- Closes part of the open side of a drone's electronics box, and lets cooling air through.
- Two level plates, each 2 mm thick, with 35 mm between them. Their edges are flush; take that face as the datum.
- Each plate has a slot 10 mm wide, from 6 to 9 mm behind the edge, in line with the panel's middle.
- Panels stand side by side at 26 mm pitch.
- It goes on and off by hand or with a thin blade, and mustn't buzz in flight.
- When the upper plate is lifted off for repairs, the panel should stay on the lower one.
- 4,800 a year; cheap and light.

At 4,800 a year a mould pays, and it can include the catches, so no screws are needed. ABS is springy enough for snap hooks.

The panel is 25 mm wide, which leaves 1 mm to its neighbour, and 2 mm thick. Four upright slots, 3.2 × 31.5 mm, open about 40 percent of its face.

Two hooks, 8.4 mm wide, run in between the plates. Their tips start 1.2 mm clear of the sheet and lead the barbs in; each hook bends 0.9 mm before its barb drops into the slot. A small step behind the barb is moulded 0.2 mm too high, so it presses on the plate and stops the buzz.

Two lips reach 7 mm under the lower plate and clasp it against the lower hook. That holds the panel when the upper plate is away. A short ledge above each lip, 0.3 mm over the plate, keeps the panel from dropping.

CAD program (build123d, mm):

```python
"""Guard. A vented panel that covers the plates' edges and snaps into their slots; a blade in the slots frees it. Its back lies on x = 0, and its hooks are drawn free."""

from build123d import *

LEAD_IN = 0.5
PLATE, PLATE_T = 170, 2
GUARD_W, GUARD_T = 25, 2  # thickness
VENT_W, VENT_L, VENT_PITCH, VENTS = 3.2, 31.5, 5.8, 4
CATCH_AT = 77.5
CATCH_W = 3
HOOK_W, HOOK_L, HOOK_Z, HOOK_T, HOOK_DRAFT = 8.4, 10.5, 15.7, 1, 0.1
HOOK_TIP = 0.5  # the tips lie 1.2 mm inside the plates, and lead the guard in
BARB_H, BARB_LAND, BARB_PLAY = 0.7, 0.5, 0.25
STEP_L, STEP_RAMP, HOOK_PRESS = 0.7, 0.6, 0.2  # a step behind each barb presses on the plate, so that the guard can't buzz
LIP_Y, LIP_W, LIP_L, LIP_T, LIP_DRAFT = 7.2, 2.6, 7, 1.3, 0.6  # two lips and the lower hook clasp the bottom plate
LEDGE_L, LEDGE_PLAY, LEDGE_TAPER = 2, 0.3, 6  # a ledge over each lip holds the guard at its height, so that the upper barb can't sink out of its slot
CLAMP_H = 17.5  # half the gap between the plates; z = 0 lies midway

edge, slot = CLAMP_H + PLATE_T, CATCH_AT + CATCH_W / 2 - PLATE / 2
catch, step, back = slot - BARB_PLAY, CLAMP_H + HOOK_PRESS, HOOK_Z + HOOK_T
with BuildPart() as guard:
    with BuildSketch(Plane.XZ):
        Polygon((0, -edge - LIP_T), (GUARD_T, -edge), (GUARD_T, edge), (0, edge), align=None)
    extrude(amount=GUARD_W / 2, both=True)
    with BuildSketch(Plane.YZ):
        with GridLocations(VENT_PITCH, 0, VENTS, 1):
            SlotOverall(VENT_L, VENT_W, rotation=90)
    extrude(amount=GUARD_T, mode=Mode.SUBTRACT)
    with BuildSketch(Plane.XZ):
        Polygon((0, back), (catch + STEP_L + STEP_RAMP, back), (catch + STEP_L, step), (catch, step), (catch, step + BARB_H), (catch - BARB_LAND, step + BARB_H),
                (-HOOK_L, HOOK_Z + HOOK_DRAFT + HOOK_TIP), (-HOOK_L, HOOK_Z + HOOK_DRAFT), (0, HOOK_Z), align=None)
        mirror(about=Plane.XZ)
    extrude(amount=HOOK_W / 2, both=True)
    with BuildSketch(Plane.YZ):
        with Locations([(y, -edge - LIP_T / 2) for y in (LIP_Y, -LIP_Y)]):
            Rectangle(LIP_W, LIP_T)
    extrude(amount=LIP_L, dir=(-1, 0, 0), taper=LIP_DRAFT)
    tips = guard.edges().filter_by_position(Axis.X, -LIP_L - 0.01, -LIP_L + 0.01).filter_by(Axis.Y)
    chamfer(tips.group_by(Axis.Z)[-1], LEAD_IN)
    with BuildSketch(Plane.YZ):
        with Locations([(y, LEDGE_PLAY - CLAMP_H + LIP_T / 2) for y in (LIP_Y, -LIP_Y)]):
            Rectangle(LIP_W, LIP_T)
    extrude(amount=LEDGE_L, dir=(-1, 0, 0), taper=LEDGE_TAPER)

result = guard.part
```
